A servo steers a rolling wheel by pushing a steel block 42.2 mm to each side, and this arm passes the motion on. It bolts under the servo's disc horn, which is 20 mm across, with a pilot 6 mm in diameter and 2 mm high and four M3 threads on a 14 mm circle. At its far end it holds a 9.9 mm pin, 10 mm long and tapped M4, that runs in a slot in the block's top. The slot lies square to the block's travel; measured from the servo's axis in mid-travel, the pin's centre may run between 22 and 50 mm. The block's top is 6.9 mm below the horn's face. The servo can stall at 1.5 N m. Dry, indoor use; one piece a year.

The slot nearly settles the arm's length. At full travel the pin must still be 22 mm out along the slot, so the radius is at least √(22² + 42.2²) = 47.6 mm; in mid-travel it may not pass 50 mm. I take 48 mm, which needs about 62° of servo swing each way.

At full travel the servo's lever shrinks to √(48² − 42.2²) = 22.9 mm, so at stall the pin pushes with 1.5 / 0.0229 = 66 N. Of this, 58 N runs along the arm, about 8 mm below its middle, and 58 × 8 / (14 × 3.04² / 6) gives 22 MPa beside the pin.

A flat plate of 3.04 mm 5052 aluminium does the job, laser-cut and then drilled in a jig. With M3 button heads under it, it leaves 2.2 mm over the block. The outline tapers from 24 mm round the horn's screws to 14 mm round the pin. A 6.1 mm bore centres it on the horn's pilot.

The model, in CadQuery:

```python
"""Steering crank."""

import math
import cadquery as cq

M3_CLEAR = 3.4
M4_CLEAR = 4.5
HORN_PCD = 14
CRANK_R, CRANK_T, CRANK_HUB, CRANK_EYE, CRANK_BORE = 48, 3.04, 24, 14, 6.1


slant = math.asin((CRANK_HUB - CRANK_EYE) / 2 / CRANK_R)
(a, b), (c, d) = [
    (x + size / 2 * math.sin(slant), size / 2 * math.cos(slant))
    for x, size in ((0, CRANK_HUB), (CRANK_R, CRANK_EYE))
]

result = (
    cq.Workplane("XY")
    .moveTo(a, b)
    .lineTo(c, d)
    .threePointArc((CRANK_R + CRANK_EYE / 2, 0), (c, -d))
    .lineTo(a, -b)
    .threePointArc((-CRANK_HUB / 2, 0), (a, b))
    .close()
    .extrude(CRANK_T)
)
result = result.cut(cq.Workplane("XY").circle(CRANK_BORE / 2).extrude(CRANK_T))
result = result.cut(
    cq.Workplane("XY").polarArray(HORN_PCD / 2, 0, 360, 4).circle(M3_CLEAR / 2).extrude(CRANK_T)
)
result = result.cut(cq.Workplane("XY").center(CRANK_R, 0).circle(M4_CLEAR / 2).extrude(CRANK_T))
```
